Above the column's left side door, the shell needs a panel up to the roof, and the charging cable comes out through it.

All sizes are outward from the cabinet's middle, backward from the front frame, or up from the ground. The shell's outer face is 357 mm out; the frame behind the door is 332 out. The panel meets the front post at 50 back, the back wall's rim at 444 back and the roof's underside at 1,848 up. The door's top edge is at 1,640 and needs a 4 mm gap. Where the post turns into the frame, its bend leaves an inside radius of 2.

A pocket for the cable's gland is welded behind the panel. Its mouth is 60 wide, centred 230 back, and reaches from 1,669.9 to 1,776.7 up. Half the cable hangs there, about 60 N.

The neighbours are 2 mm stainless 304. Rain runs down this side, and the cabinet is IP54. Build rate: 1,000 a year.

The panel has to close two gaps: the upright side, and the 25 mm step from the outer face back to the door frame. One L-shaped fold does both, with a bend in place of a weld along the exposed lower edge.

It is laser cut and folded from 2 mm stainless 304, to match the parts it is welded to, and then coated with the shell. The upright face is 204 high and 394 long. The eave below it is 25 wide, and its underside at 1,644 leaves the door its 4 mm.

The eave's inner front corner is rounded by 2 mm, so it lies in the post's bend. A square corner would foul the bend and hold the panel off the post.

The opening is 60 x 106.8 mm, the same as the pocket's mouth. Below it 25.9 mm of the face remain and above it 71.3, so the cable's 60 N passes into a frame that is closed all round.

The model, in FreeCAD:

```python
"""Left head."""

import math
import FreeCAD as App
import Part
from FreeCAD import Vector

HEIGHT = 1850
HALF = 357
BACK = 464
SKIN = 2
REBATE = 25  # from a door's outer face to the frame
RETURN = 20  # folded rim of the doors and the back
DOOR_GAP = 4
POST = 50
FRAME_X = HALF - REBATE
SIDE_DOOR_TOP = 1640
EXIT_X = 333
EXIT_Z = 1764
EXIT_TILT = 30
EXIT_Y, EXIT_WIDE, EXIT_SEAT = 230, 60, 28

TILT = math.radians(EXIT_TILT)
EXIT_KNEE = (EXIT_X - EXIT_SEAT * math.cos(TILT), EXIT_Z - EXIT_SEAT * math.sin(TILT))
EXIT_LINE = [(HALF - SKIN, EXIT_KNEE[1] - (HALF - SKIN - EXIT_KNEE[0]) / math.tan(TILT)), EXIT_KNEE,
             (HALF - SKIN, EXIT_Z + (HALF - SKIN - EXIT_X) * math.tan(TILT))]
EAVE_Z = SIDE_DOOR_TOP + DOOR_GAP


def make_right_head():
    # Section of the bent sheet; the inside radius is one thickness
    bend = Vector(HALF - 2 * SKIN, POST, EAVE_Z + 2 * SKIN)
    middle = Vector(math.sqrt(0.5), 0, -math.sqrt(0.5))
    right, down = Vector(1, 0, 0), Vector(0, 0, -1)
    outer, inner = 2 * SKIN, SKIN

    a = Vector(FRAME_X, POST, EAVE_Z)
    b = bend + down * outer
    c = bend + right * outer
    d = Vector(HALF, POST, HEIGHT - SKIN)
    e = Vector(HALF - SKIN, POST, HEIGHT - SKIN)
    f = bend + right * inner
    g = bend + down * inner
    h = Vector(FRAME_X, POST, EAVE_Z + SKIN)
    section = Part.Wire([
        Part.makeLine(a, b),
        Part.Arc(b, bend + middle * outer, c).toShape(),
        Part.makeLine(c, d),
        Part.makeLine(d, e),
        Part.makeLine(e, f),
        Part.Arc(f, bend + middle * inner, g).toShape(),
        Part.makeLine(g, h),
        Part.makeLine(h, a),
    ])
    head = Part.Face(section).extrude(Vector(0, BACK - RETURN - POST, 0))

    corner = Vector(FRAME_X, POST, EAVE_Z + SKIN / 2)
    head = head.makeFillet(SKIN, [e for e in head.Edges if e.CenterOfMass.distanceToPoint(corner) < 0.01])  # lies in the front post's bend

    low, high = EXIT_LINE[0][1], EXIT_LINE[2][1]
    return head.cut(Part.makeBox(SKIN, EXIT_WIDE, high - low, Vector(HALF - SKIN, EXIT_Y - EXIT_WIDE / 2, low)))


part = make_right_head()

result = part.mirror(Vector(0, 0, 0), Vector(1, 0, 0))
Part.show(result)
```
